This cap closes one end of an air gripper's cylinder and brings in the air. Measure x outward from the body's end face, y from the jaw guide face, z from the mid-plane, in mm.

- Body end: 28.4 wide, up to y = 38.1. The jaw's slot, below y = 9.1, must stay open.
- Bore 15.875 at y = 19.5; the piston must stop at x = −2.7.
- #5-40 threads at (y, z) = (13, ±10.6) and (34.3, 0).
- Galleries of 3.4: opening air at (27.2, 8.6), closing air at (24.3, −10.3). Closing air must also reach the bore.
- A spring of 10.6 outside diameter pushes with up to 54 N on a seat at x = 5.7.
- #10-32 ports: opening air on the side z = 14.2, at y = 22; both airs again on the rear face, at z = ±9.4. All at x = 3.55.
- Pressure up to 17.2 bar; 600 needed yearly.

Most of this cap is air passages meeting inside a small block, so it is milled and drilled from 6061-T6, then anodised.

The thickness of 7.1 mm comes from the ports: a 4.83 mm thread on its centre leaves 1.1 mm of wall each side. A 15.8 mm spigot centres the cap in the bore, carries an O-ring groove and ends at x = −2.7 as the piston's stop.

The spring sits in an 11 mm room inside the spigot. Its floor at 5.7 mm lies beyond every drilling, so the seat is unbroken.

Each rear port is drilled on to cross its gallery. One cross drilling takes closing air into the spring room, and its outer end has a seat for a pressed 3 mm ball.

At 17.2 bar the air pushes with 340 N in the bore and 42 N in the closing gallery's 5.6 mm ring seat, and the spring adds 54 N. Three #5-40 screws carry that at about 28 MPa. Corner notches and one counterbore sink their heads.

The model, in FreeCAD:

```python
"""Right cap."""

import math

import FreeCAD as App
import Part
from FreeCAD import Vector

IN = 25.4
UNF_10_D, UNF_10_DRILL = 0.19 * IN, 4.05  # #10-32
CAP_SCREW_CLEAR = 3.4  # #5-40
DRILL_POINT = 140
LEAD = 0.3  # lead-in on the spring room and the ball's seat
BODY_H = 38.1
THICK = 28.4
MID = THICK / 2
SLOT_FLOOR = 9.1
TRACK_Y = 22
BORE_D, BORE_Y = 5 / 8 * IN, 19.5
OPEN_GALLERY, CLOSE_GALLERY = (27.2, 8.6), (24.3, -10.3)  # y, z
CAP_T, CAP_FLANGE = 7.1, 3.6
CAP_FRONT_SCREWS, CAP_REAR_SCREW = [(13, 10.6), (13, -10.6)], (34.3, 0)  # y, z
CAP_SCREWS = [*CAP_FRONT_SCREWS, CAP_REAR_SCREW]
CAP_NOTCH, CAP_NOTCH_R, CAP_CBORE = 3.6, 3.2, 5.7  # the notch clears the screw's axis by CAP_NOTCH
SPIGOT_D, SPIGOT_L, SPIGOT_LEAD = 15.8, 2.7, 0.35
SPIGOT_GROOVE_D, SPIGOT_GROOVE_W, SPIGOT_GROOVE_AT = 14.3, 1.3, 1.25
SPRING_ROOM_D, CAP_ROOM_DEPTH = 11, 5.7  # the spring's seat lies beyond every drilling, and stays whole
RING_SEAT_D, RING_SEAT_DEPTH = 5.6, 0.75
DUCT_D, DUCT_DEPTH = 2.5, 4.8  # drillings in the caps
PORT_X, PORT_Y, REAR_PORT_Z, PORT_SINK = CAP_T / 2, TRACK_Y, 9.4, 0.2  # #10-32 air ports
PORT_TAP, PORT_DRILL = 6, 7.3
CROSS_DUCT_DEPTH = 11.5
BALL_SEAT_D = 2.95
BALL_SEAT_DEPTH = 3.3
INWARD = Vector(-1, 0, 0)
TO_Y = Vector(0, 1, 0)
TO_Z = Vector(0, 0, 1)
FROM_Z = Vector(0, 0, -1)


def hole(part, point, way, d, depth, lead=0.0):
    """A hole down from point, on a face that looks along way, with a lead-in of that depth."""
    part = part.cut(Part.makeCylinder(d / 2, depth, point - way * depth, way))
    if lead:
        part = part.cut(Part.makeCone(d / 2, d / 2 + lead, lead, point - way * lead, way))
    return part


def duct(part, point, way, d, depth):
    """A drilled air passage, ending in the drill's point."""
    part = hole(part, point, way, d, depth)
    tip = d / 2 / math.tan(math.radians(DRILL_POINT / 2))
    return part.cut(Part.makeCone(0, d / 2, tip, point - way * (depth + tip), way))


def port(part, point, way):
    part = hole(part, point, way, UNF_10_D, PORT_TAP, PORT_SINK)
    return duct(part, point, way, UNF_10_DRILL, PORT_DRILL)


# x = 0 is the body's end face, and the cap lies toward +x
cap = Part.makeBox(CAP_T, BODY_H - SLOT_FLOOR, THICK, Vector(0, SLOT_FLOOR, -MID))
for y, z in CAP_FRONT_SCREWS:
    corner = Vector(CAP_FLANGE, y - 3 * CAP_NOTCH, z + math.copysign(CAP_NOTCH, z) - 2 * CAP_NOTCH)
    notch = Part.makeBox(CAP_T - CAP_FLANGE, 4 * CAP_NOTCH, 4 * CAP_NOTCH, corner)
    notch = notch.makeFillet(CAP_NOTCH_R, [e for e in notch.Edges if e.BoundBox.XLength > 1])
    cap = cap.cut(notch)
y, z = CAP_REAR_SCREW
cap = cap.cut(Part.makeCylinder(CAP_CBORE / 2, CAP_T - CAP_FLANGE, Vector(CAP_FLANGE, y, z), Vector(1, 0, 0)))
for y, z in CAP_SCREWS:
    cap = hole(cap, Vector(0, y, z), INWARD, CAP_SCREW_CLEAR, CAP_T)

# spigot with its seal groove, and the spring's seat
spigot = Part.makeCylinder(SPIGOT_D / 2, SPIGOT_L, Vector(0, BORE_Y, 0), INWARD)
spigot = spigot.makeChamfer(SPIGOT_LEAD, [e for e in spigot.Edges if abs(e.CenterOfMass.x + SPIGOT_L) < 1e-4])
groove_start = Vector(-SPIGOT_GROOVE_AT + SPIGOT_GROOVE_W / 2, BORE_Y, 0)
groove = Part.makeCylinder(BORE_D / 2, SPIGOT_GROOVE_W, groove_start, INWARD).cut(
    Part.makeCylinder(SPIGOT_GROOVE_D / 2, SPIGOT_GROOVE_W, groove_start, INWARD)
)
cap = cap.fuse(spigot.cut(groove)).removeSplitter()
cap = hole(cap, Vector(-SPIGOT_L, BORE_Y, 0), INWARD, SPRING_ROOM_D, SPIGOT_L + CAP_ROOM_DEPTH, LEAD)

for y, z in (OPEN_GALLERY, CLOSE_GALLERY):
    cap = hole(cap, Vector(0, y, z), INWARD, RING_SEAT_D, RING_SEAT_DEPTH)
    cap = duct(cap, Vector(0, y, z), INWARD, DUCT_D, DUCT_DEPTH)
cap = port(cap, Vector(PORT_X, PORT_Y, MID), TO_Z)

# rear ports: the upper one joins the opening port, the lower one the closing gallery
for z, reach in ((REAR_PORT_Z, PORT_Y), (-REAR_PORT_Z, BORE_Y)):
    rear = Vector(PORT_X, BODY_H, z)
    cap = port(cap, rear, TO_Y)
    cap = duct(cap, rear, TO_Y, DUCT_D, BODY_H - reach)

# closing air goes on into the spring room
ball_seat = Vector(PORT_X, BORE_Y, -MID)
cap = hole(cap, ball_seat, FROM_Z, BALL_SEAT_D, BALL_SEAT_DEPTH, LEAD)
cap = duct(cap, ball_seat, FROM_Z, DUCT_D, CROSS_DUCT_DEPTH)

result = cap.removeSplitter()
Part.show(result)
```
